- A revolving finger grip for two cranked wheels on one instrument, a dividing head with its tailstock. The same handle must suit both.
- Screw: steel shoulder screw, shoulder 8 mm across and 35 mm long, head 13 mm across and 5.5 mm high. The handle turns on the shoulder, and the head should not stick out where a palm meets it.
- Wheels: 98 mm across with the screw at 36 mm radius, and 70 mm across with it at 24 mm. The handle must not overhang either rim.
- Hand force up to 70 N, at 120 rpm or less.
- Oily hands and iron dust; nobody will lubricate it.
- Two per instrument, 400 a year.

Acetal runs dry on a steel shoulder and is not harmed by oil, so the handle needs no bush. At 400 a year it is turned from rod; a mould would not pay for so simple a shape.

The smaller wheel limits the diameter. Its rim is 35 - 24 = 11 mm from the screw, and an 18 mm handle takes 9 mm of that.

The bore is 8.2 mm, for free turning. It is 34.5 mm long on a 35 mm shoulder, so the tightened screw cannot pinch the handle and 0.5 mm of end play remains. Pressure in the bore is about 70/(8 × 34.5) = 0.25 MPa, very low for acetal.

A counterbore of 13.5 mm, 6.5 mm deep, takes the screw's head, which brings the length to 41 mm. If it were only as deep as the head, 5.5 mm, the end play would let the head stand up to 0.5 mm proud. With the extra 1 mm the head stays at least 41 - (35 + 5.5) = 0.5 mm below the end. Both outer ends are chamfered 1 mm for the fingers.

The model, in build123d:

```python
"""Handle."""

from build123d import *

HANDLE_D, HANDLE_L = 18, 41


def half_section(*corners):
    """The half section of a turned piece: (diameter, z) or (diameter, z, chamfer) at each corner."""
    at = [Vector(c[0] / 2, 0, c[1]) for c in corners]
    points = []
    for k, c in enumerate(corners):
        sides = (at[k - 1], at[(k + 1) % len(at)])
        points += [at[k] + (s - at[k]).normalized() * c[2] for s in sides] if len(c) > 2 else [at[k]]
    return Face(Wire.make_polygon(points))


def turned(*corners):
    """A half section revolved about z."""
    return Solid.revolve(half_section(*corners), 360, Axis.Z)


with BuildPart() as p:
    add(turned((8.2, 0), (HANDLE_D, 0, 1), (HANDLE_D, HANDLE_L, 1), (13.5, HANDLE_L), (13.5, HANDLE_L - 6.5), (8.2, HANDLE_L - 6.5)))

result = p.part
```
